An electric actuator sits behind a robot's tubular boom and pushes a telescopic tube inside it. Design the piece that joins the actuator to the boom's tail.

- Boom: steel tube, 40 mm outside and 34 mm inside. The part is fixed permanently to its end, square to its axis.
- Actuator: flat face with four M5 threads, 12 mm deep, on a 46 × 30 mm rectangle centred on the boom's axis. It must come off for service, with screws put in from the boom's side.
- The actuator's 32 mm cover tube passes through into the boom.
- Thrust: 1.5 kN at most, in both directions.
- Used outdoors. Quantity: 20 a year.

A flat plate welded to the tube's end is enough: 6 mm S355, the same steel as the boom, laser cut to 62 × 46 mm. That leaves 8 mm from each screw's centre to the edge.

The middle hole is 32.4 mm, so the cover tube passes freely, yet the plate still covers the end of the 34 mm bore. The screws sit 27.5 mm from the axis. Their 8.5 mm heads then clear the boom by 3 mm, room for a small weld. With 6 mm of plate, M5 × 16 screws put 10 mm of thread into the actuator and don't bottom in its 12 mm holes.

Squareness matters, because a tilted plate would push the actuator's rod sideways. The plate is therefore welded, and cools, while bolted to the shoulder of a mandrel that expands to fill the boom's bore. Bare S355 would rust outdoors, so plate and boom are painted together after welding.

The model, in OpenSCAD:

```openscad
// Boom flange.

$fn = 96;

SIDES = [-1, 1];  // either side of the middle
CLEAR_5 = 5.5;  // ISO 273 medium hole for M5
FLANGE_T = 6;
TAIL_FLANGE = [62, 46];
TAIL_SCREWS = [46, 30];
COVER_TUBE_D = 32;
CORNER_R = 4;
eps = 0.01;

module rounded_rectangle(size, r) {
    offset(r = r)
        square([size[0] - 2 * r, size[1] - 2 * r], center = true);
}

module grid(length, width) {
    for (a = SIDES, b = SIDES)
        translate([a * length / 2, b * width / 2])
            children();
}

module flange() {
    difference() {
        linear_extrude(height = FLANGE_T)
            rounded_rectangle(TAIL_FLANGE, CORNER_R);
        translate([0, 0, -eps])
            cylinder(h = FLANGE_T + 2 * eps, r = COVER_TUBE_D / 2 + 0.2);
        grid(TAIL_SCREWS[0], TAIL_SCREWS[1])
            translate([0, 0, -eps])
                cylinder(h = FLANGE_T + 2 * eps, d = CLEAR_5);
    }
}

flange();
```
